A small centrifugal blower wheel turns at 2850 rpm and must give about 580 Pa at 320 m³/h. Its 32 blades stand between a disc and a ring, both 2 mm thick, 46 mm apart and 164 mm in outside diameter, the ring with a 124 mm eye; each blade must locate itself in both and be welded there, and none may stand out past their outer faces. Two wheels go into each air shower, so 12,800 blades a year, running in filtered indoor air.

With tips at a diameter of 160 mm, the speed is 24 m/s. A radial blade could then give at most 1.2 × 24² = 690 Pa before slip and losses, which is too close to 580. So the blade curves forward. It starts at a radius of 63.5 mm, leaning back 20°, and bends through 85° on an 8 mm inside radius until its tip leans into the rotation.

At 12,800 a year a small die pays, so I stamp it from 1 mm DC01 and zinc plate the finished wheel.

The blade is 46 mm wide between disc and ring. Tabs 2 mm long at both ends fill matching slots and finish flush, ready for a weld tack. They are 2 mm narrower than the blade on each side, and these shoulders set the spacing without a jig.

It weighs about 8 g and is flung outward with some 50 N. Even taken as a flat 20 × 1 mm strip, it sees less than 90 MPa.

The model, in CadQuery:

```python
"""Wheel blade."""

import math
import cadquery as cq

T2 = 2
WHEEL_W = 50
BLADE_T = 1
BLADE_LEG = 12
BLADE_R = 8
BLADE_ANGLES = (-20, 65)
BLADE_SHOULDER = 2  # on each side of the tabs; disc and ring lie against them


def polar(r, angle):
    return r * math.cos(math.radians(angle)), r * math.sin(math.radians(angle))


def blade_section(leg, z=0):
    """Section of folded sheet, with the metal on the inside of the bend."""
    a, b = BLADE_ANGLES
    half_turn = math.radians(b - a) / 2
    outer_r = BLADE_R + BLADE_T
    flat = leg - outer_r * math.tan(half_turn)
    chord = 2 * math.sin(half_turn)  # of the bend, per unit of radius
    return (
        cq.Workplane("XY", origin=(0, 0, z))
        .moveTo(*polar(BLADE_LEG - leg, a))
        .polarLine(flat, a)
        .tangentArcPoint(polar(outer_r * chord, (a + b) / 2))
        .polarLine(flat, b)
        .polarLine(BLADE_T, b + 90)
        .polarLine(flat, b + 180)
        .tangentArcPoint(polar(-BLADE_R * chord, (a + b) / 2))
        .polarLine(flat, a + 180)
        .close()
    )


blade = blade_section(BLADE_LEG, T2).extrude(WHEEL_W - 2 * T2)
tabs = blade_section(BLADE_LEG - BLADE_SHOULDER).extrude(WHEEL_W)

result = blade.union(tabs)
```
